The last shaft of a painting robot's wrist carries the tool and takes its turn from a small mitre gear. Measure z outward from the yaw axis, which the shaft may not cross. The gear has a 10 mm bore, lies from z = 11 to 21 and takes two opposite keys, 3 × 3 × 10 mm. Two angular contact bearings, 15 × 28 × 7 mm, lie at z = 21 to 28 and 36 to 43 with a spacer between; their housing ends at 43. Gear and bearings must be clamped together from the inner end. The tool face is at z = 53: 42 mm across, a 20 H7 pilot, six M6 on a 30 mm circle and a 4 mm dowel midway between two of them. Torque reaches 10 N m, bending 22 N m. Powder settles on it. 60 a year.

Shaft and flange are one piece, so the tool runs true and no joint can slip.

The 10 mm gear seat is the weak place. Two keyways 1.8 mm deep leave a 6.4 mm core, and 10 N m twists it with 16 × 10,000/(π × 6.4³) = 194 MPa. On that cautious count mild steel would yield, so it is turned from tempered 42CrMo4. The bearing seat, 15 mm thick, sees only 66 MPa from 22 N m.

An M8 thread at the inner end takes a nut that clamps gear, bearings and spacer against a 19 mm collar. The gear seat ends 0.6 mm past the gear's face, inside the nut's 2 mm washer, and the bearing seat stops 0.2 mm short of the bearing's face, so the clamping force can't end on the shaft.

The flange is 8 mm thick, tapped right through, and runs 2 mm clear of the housing. Nickel plating protects it from rust.

The part in FreeCAD (millimetres):

```python
"""Tool shaft."""

import math
import FreeCAD as App
import Part
from FreeCAD import Vector


class Sizes:
    """A named set of sizes, for pieces that come in two."""

    def __init__(self, module, teeth, face, back):
        self.module = module
        self.teeth = teeth
        self.face = face
        self.back = back


WRIST_SHAFT = 10
SMALL_MITRE = Sizes(module=1.5, teeth=20, face=7, back=21)
TOOL_FLANGE, TOOL_PILOT, TOOL_BOLTS, TOOL_FACE = 42, 20, 30, 53
TOOL_DOWEL, TOOL_DOWEL_ANGLE = 4, 30
PITCH = {2.5: 0.45, 3: 0.5, 4: 0.7, 5: 0.8, 6: 1, 8: 1.25, 10: 1.5, 12: 1.75, 16: 2}  # ISO coarse threads


def sin(angle):
    return math.sin(math.radians(angle))


def cos(angle):
    return math.cos(math.radians(angle))


def polar(radius, angle):
    return radius * cos(angle), radius * sin(angle)


def round_of(radius, count, start=0):
    return [polar(radius, start + 360 * k / count) for k in range(count)]


def half_section(*points):
    """Half the section of a turned piece, from (radius, z) corners; a third number chamfers that corner."""
    outline = []
    for before, corner, after in zip(points[-1:] + points[:-1], points, points[1:] + points[:1]):
        here = Vector(corner[0], 0, corner[1])
        if len(corner) > 2:
            for other in (before, after):
                way = Vector(other[0], 0, other[1]) - here
                outline.append(here + way.normalize() * corner[2])
        else:
            outline.append(here)
    return Part.Face(Part.makePolygon(outline + outline[:1]))


def drilled(d, depth, x, y, z):
    """The cutter for a hole that goes down from z."""
    return Part.makeCylinder(d / 2, depth, Vector(x, y, z - depth))


def make_key(width, high, length):  # DIN 6885 A; it lies along z, on x = 0
    r, h = width / 2, (length - width) / 2
    a, b = Vector(0, r, -h), Vector(0, r, h)
    c, d = Vector(0, -r, h), Vector(0, -r, -h)
    outline = Part.Wire([
        Part.LineSegment(a, b).toShape(),
        Part.Arc(b, Vector(0, 0, h + r), c).toShape(),
        Part.LineSegment(c, d).toShape(),
        Part.Arc(d, Vector(0, 0, -h - r), a).toShape(),
    ])
    return Part.Face(outline).extrude(Vector(high, 0, 0))


SMALL_FRONT = round((SMALL_MITRE.module * SMALL_MITRE.teeth / math.sqrt(2) - SMALL_MITRE.face) * (1 + 3.4 / SMALL_MITRE.teeth / math.sqrt(2)) / math.sqrt(2) - 0.3, 1)


def keyway(shaft, width, depth, z, length):
    """A closed keyway on +x."""
    return make_key(width, depth + 3, length).translated(Vector(shaft / 2 - depth, 0, z))


def threaded_end(d, pitch, start, shoulder):
    """The corners of a male thread that runs from start up to a relief under its shoulder."""
    relief = (d / 2 - 0.75 * pitch, shoulder - 1.6 * pitch)
    return [(d / 2, start, 0.8 * pitch), (d / 2, relief[1]), relief, (relief[0], shoulder)]


MITRE_KEY_L = SMALL_MITRE.back - SMALL_FRONT
MITRE_KEY_Z = (SMALL_MITRE.back + SMALL_FRONT) / 2
OPPOSITE = [0, 180]


def mitre_keyways(z):
    """Two opposite keyways, for square-ended keys as long as a small mitre gear."""
    way = keyway(WRIST_SHAFT, 3, 1.8, z, MITRE_KEY_L + 3)
    return [way.rotated(Vector(0, 0, 0), Vector(0, 0, 1), side) for side in OPPOSITE]


TOOL_BEARING, TOOL_BEARINGS, TOOL_SPACER_D = (15, 28, 7), (SMALL_MITRE.back, 36), 19
TOOL_THREAD = 8
TOOL_SHAFT_END = 1.5
TOOL_STEP = SMALL_FRONT - 0.6

r, collar = WRIST_SHAFT / 2, TOOL_BEARINGS[1] + TOOL_BEARING[2]
thread = threaded_end(TOOL_THREAD, PITCH[TOOL_THREAD], TOOL_SHAFT_END, TOOL_STEP)
section = half_section((0, TOOL_SHAFT_END), *thread, (r, TOOL_STEP, 0.3), (r, SMALL_MITRE.back + 0.2), (7.5, SMALL_MITRE.back + 0.2, 0.3), (7.5, collar), (TOOL_SPACER_D / 2, collar), (TOOL_SPACER_D / 2, collar + 2),
                       (TOOL_FLANGE / 2, collar + 2, 0.5), (TOOL_FLANGE / 2, TOOL_FACE, 0.5), (TOOL_PILOT / 2, TOOL_FACE, 0.3), (TOOL_PILOT / 2, TOOL_FACE - 4), (0, TOOL_FACE - 4))
shaft = section.revolve(Vector(0, 0, 0), Vector(0, 0, 1), 360)

cutters = mitre_keyways(MITRE_KEY_Z)
cutters += [drilled(6, 8, x, y, TOOL_FACE) for x, y in round_of(TOOL_BOLTS / 2, 6)]
cutters.append(drilled(TOOL_DOWEL, 8, *polar(TOOL_BOLTS / 2, TOOL_DOWEL_ANGLE), TOOL_FACE))

result = shaft.cut(cutters)
Part.show(result)
```
